Chips and dust on a 12 mm guide rod would be rolled in by the wheels, so at each end of a covered carriage this part wipes the rod and keeps it oiled. From the rod's centre, the rod's clamp covers everything up to 2.55 mm outboard; only the face beyond that is bare, and the wheels touch it 3 mm above and below the middle. Oil is dripped in at a 5 mm hole, 25.25 mm inboard and 45.5 mm up. An opening for the belt lies between, up to 40 mm above the rod. The part lives in a pocket 2.5 mm deep in the end plate's inner face, whose upper edge is 50.5 mm above the rod. The pocket's walls are undercut by 14°, and the carriage's plate closes it only from 31.5 mm above the rod upward. It travels with the carriage at about 1 m/s. 800 a year.

Felt both wipes and carries oil, so one flat piece can do both jobs. It is cut from 3 mm sheet, 0.5 mm thicker than the pocket is deep, so the carriage squeezes it along the top. Lower down, where the rod drags at the pad, the pocket's undercut walls grip the felt's edges and keep it in.

The pad is 12 mm high and starts 3.75 mm outboard of the rod's centre, clear of the clamp. Its hollow is cut to a radius of 5 mm against the rod's 6 mm. That presses it on by 1 mm over the bare face from 4.5 mm outboard, including both lines where the wheels run, 5.2 mm outboard. Between 4.5 and 3.75 mm the press fades to nothing.

Oil can't come straight down, because the belt's opening is in the way. A wick 6 mm wide therefore leaves the oil hole sideways, 45.5 mm above the rod, which keeps its lower edge 2.5 mm above the opening, and then turns down outboard of the rod into the pad. Pad and wick are one piece, so there is no joint for the oil to cross.

The model, in build123d:

```python
"""Wiper. X runs outboard from midway between the carriage's two rods, and Y up from the floor; the rod's centre is at (ROD_X, BEAM_Z)."""

from build123d import *

BEAM_Z = 30.5
ROD_D, ROD_SPACING = 12, 59.5  # h7 over the chrome
OIL_X = 4.5
OIL_Z = 76
FELT_T = 3
FELT_PRESS = 1
WICK_W, WICK_X, WICK_Z, PAD_X, PAD_H = 6, 39.5, 19, 33.5, 12
ROD_X = ROD_SPACING / 2


def wiper_outlines(pad_start):
    """A pad at the right rod, and the two legs of the wick from its oil hole."""
    with BuildSketch() as pad, Locations((pad_start, BEAM_Z)):
        Rectangle(WICK_X - pad_start, PAD_H, align=(Align.MIN, Align.CENTER))
    with BuildSketch() as upright:
        SlotCenterPoint((WICK_X, (WICK_Z + OIL_Z) / 2), (WICK_X, OIL_Z), WICK_W)
    with BuildSketch() as feed:
        SlotCenterPoint(((OIL_X + WICK_X) / 2, OIL_Z), (WICK_X, OIL_Z), WICK_W)
    return [pad.sketch, upright.sketch, feed.sketch]


outlines = wiper_outlines(PAD_X)
with BuildPart() as part:
    with BuildSketch():
        add(outlines)
    extrude(amount=FELT_T / 2, both=True)
    with Locations((ROD_X, BEAM_Z)):
        Hole(ROD_D / 2 - FELT_PRESS)

result = part.part
```
